- Holds one edge of a stack of work trays; a matching piece faces it. A fork slides the trays in and out from either end.
- Trays: 194 x 122 mm, 4 mm thick, up to 0.5 kg full. At least 15 in a stack, with 5 mm or more of air between them.
- Datum: the base plate's top and the stack's centreline.
- The base is 12.7 mm aluminium, and its edge is 112.5 mm from the centreline. Screws can come up through it.
- Stack height: 200 mm at most. Along the tray there are 120 mm for the piece.
- The fork may be 1.5 mm too high or too low.
- It rides on a robot that brakes at up to 4 m/s² when trays are all its load. Stops at the trays' ends are separate.
- 2,400 a year.

Trays must slide easily and all sit at one pitch, so the grooves are milled into a solid piece. The blank is sawn from 19 mm flat 6061 bar, which machines fast and keeps the stand light. It is powder-coated afterwards.

The piece is 180 mm high and 100 long. Its 17 grooves at 10 mm pitch leave 6 mm between trays. Each groove is 4.76 mm wide, so a 4 mm tray keeps over 0.5 mm of play after coating. They are 6 mm deep. With the face 92 mm from the centreline, a tray sits 5 mm deep on each side with 1 mm to spare, and the back ends at 111 mm, inside the base's edge.

Both ends of every groove flare at 30 degrees over 3 mm, to a mouth of 8.2 mm. A tray that comes in 1.5 mm high or low is still caught. Two M5 threads in the bottom, 60 mm apart, take screws from below, so nothing stands in the fork's way.

The model, in build123d:

```python
"""Comb. x runs along the grooves, y up from the base plate's top; z = 0 is the grooved face, 92 mm from the stack's centreline, and +z points to that line."""

from math import acos, radians, sin, tan
from build123d import *

SIDES = (1, -1)  # toward either end of the grooves
IN3_4 = 19.05
COMB_L = 100
COMB_H = 180
COMB_SCREW = (13, 30)
GROOVES, GROOVE_PITCH, GROOVE_W, GROOVE_DEPTH = 17, 10, 4.76, 6
GROOVE_LEAD, GROOVE_FLARE = 3, 30  # the mouths guide a tray in
COMB_HOLE, COMB_HOLE_DEPTH = 5, 8


def outline(*corners):
    """A face through corners (x, y) or (x, y, radius)."""
    if sum(a[0] * b[1] - a[1] * b[0] for a, b in zip(corners, corners[1:] + corners[:1])) < 0:
        corners = corners[::-1]
    runs = []
    for k, corner in enumerate(corners):
        here, before, after = (Vector(c[0], c[1]) for c in (corner, corners[k - 1], corners[(k + 1) % len(corners)]))
        if len(corner) == 2:
            runs.append([here])
            continue
        a, b = (before - here).normalized(), (after - here).normalized()
        half, r = acos(a.dot(b)) / 2, corner[2]
        runs.append([here + a * (r / tan(half)), here + (a + b).normalized() * (r / sin(half) - r), here + b * (r / tan(half))])
    edges = []
    for run, following in zip(runs, runs[1:] + runs[:1]):
        if len(run) == 3:
            edges.append(Edge.make_three_point_arc(*run))
        if (run[-1] - following[0]).length > 1e-6:
            edges.append(Edge.make_line(run[-1], following[0]))
    return Face(Wire(edges))


def mirrored(*half):
    """A face from the corners of its +x half."""
    return outline(*half, *[(-c[0], *c[1:]) for c in half[::-1]])


def level(z, down=False):
    """The plane at height z; holes go in against its normal."""
    return Plane((0, 0, z), x_dir=(1, 0, 0), z_dir=(0, 0, -1 if down else 1))


def drill(plane, points, d, depth=None):
    with Locations(*[plane * Pos(*p) for p in points]):
        if depth:
            Cylinder(d / 2, depth, align=(Align.CENTER, Align.CENTER, Align.MAX), mode=Mode.SUBTRACT)
        else:
            Hole(d / 2)


def block(x0, x1, y0, y1, z0, z1, mode=Mode.ADD):
    with Locations((x0, y0, z0)):
        Box(x1 - x0, y1 - y0, z1 - z0, align=Align.MIN, mode=mode)


mouth = GROOVE_W / 2 + GROOVE_LEAD * tan(radians(GROOVE_FLARE))
groove = mirrored(*[(x, k * y) for k in (-1, 1) for x, y in ((COMB_L / 2, mouth), (COMB_L / 2 - GROOVE_LEAD, GROOVE_W / 2))[::k]])
with BuildPart() as part:
    block(-COMB_L / 2, COMB_L / 2, 0, COMB_H, -IN3_4, 0)
    with BuildSketch():
        with Locations(*[(0, GROOVE_PITCH * (k + 1)) for k in range(GROOVES)]):
            add(groove)
    extrude(amount=-GROOVE_DEPTH, mode=Mode.SUBTRACT)
    drill(Plane.XZ, [(s * COMB_SCREW[1], -COMB_SCREW[0]) for s in SIDES], 5, 19)
    drill(level(-IN3_4, down=True), [(0, -COMB_H / 2)], COMB_HOLE, COMB_HOLE_DEPTH)

result = part.part
```
